Each drive wheel of a floor scrubber runs on a 20 mm axle that needs a bearing housing outside the chassis flange. Take z outward from the flange's outer face, on the axle's line.

Two 6204 bearings (20 × 47 × 14) sit side by side from z 0 to 28. A 25 × 40 × 7 shaft seal follows, running on the axle's 25 mm collar. The 4 mm flange has a 42 mm hole and four 9 mm holes on an 84 mm circle. The gearhead behind it has M8 threads in line with them.

The wheel is hollow: you have 90 mm radius, and its hub begins at z 52. It puts 900 N on the axle at z 60, so the outer bearing sees 3.4 kN and the inner one 2.5 kN. Floor water and detergent reach the housing. We build 400 a year.

A round part with close bores belongs on a lathe. I turn it from 6061-T6 bar and anodise it against detergent.

All bores step down from the flange side: 47 mm for the bearings, 40 mm for the seal, then a 30 mm lip at the end. They can be cut in one clamping and so run true to each other. The bearings stop against the step at z 28. The chassis flange, with its smaller 42 mm hole, closes the other side, so no retaining ring is needed in the housing. The lip shields the seal and clears the axle's collar by 2.5 mm all round.

The barrel is 62 mm across. At its root, 900 N × 50 mm gives about 3 MPa. The foot is 104 mm across and 10 mm thick, with four 9 mm holes for M8 screws that run through the chassis flange into the gearhead. The whole housing is 38 mm long and ends 14 mm short of the wheel's hub.

The part in FreeCAD (millimetres):

```python
"""Bearing housing."""

import math
import FreeCAD as App
import Part
from FreeCAD import Vector

BEARING_D = 47
BEARING_W = 14
HOUSING_PCD = 84


def holes(shape, d, z0, z1, spots=((0, 0),)):
    return shape.cut([Part.makeCylinder(d / 2, z1 - z0, Vector(x, y, z0)) for x, y in spots])


def turned(profile):
    """A profile of (radius, z), revolved about z."""
    points = [Vector(r, 0, z) for r, z in profile]
    face = Part.Face(Part.makePolygon(points + points[:1]))
    return face.revolve(Vector(0, 0, 0), Vector(0, 0, 1), 360)


def polar(r, angle, x=0, y=0):
    return x + r * math.cos(math.radians(angle)), y + r * math.sin(math.radians(angle))


def circle_of(d, count, first=0):
    return [polar(d / 2, first + 360 * k / count) for k in range(count)]


HOUSING_OUTSIDE = [(51, 0), (52, 1), (52, 9.5), (51.5, 10), (31, 10), (31, 36), (29, 38)]
HOUSING_BORE = [(BEARING_D / 2 + 0.5, 0), (BEARING_D / 2, 0.5), (BEARING_D / 2, 2 * BEARING_W), (20.5, 2 * BEARING_W), (20, 2 * BEARING_W + 0.5), (20, 35), (15, 35), (15, 38)]

housing = turned(HOUSING_OUTSIDE + HOUSING_BORE[::-1])
housing = holes(housing, 9, -1, 11, circle_of(HOUSING_PCD, 4, 45))

result = housing
Part.show(result)
```
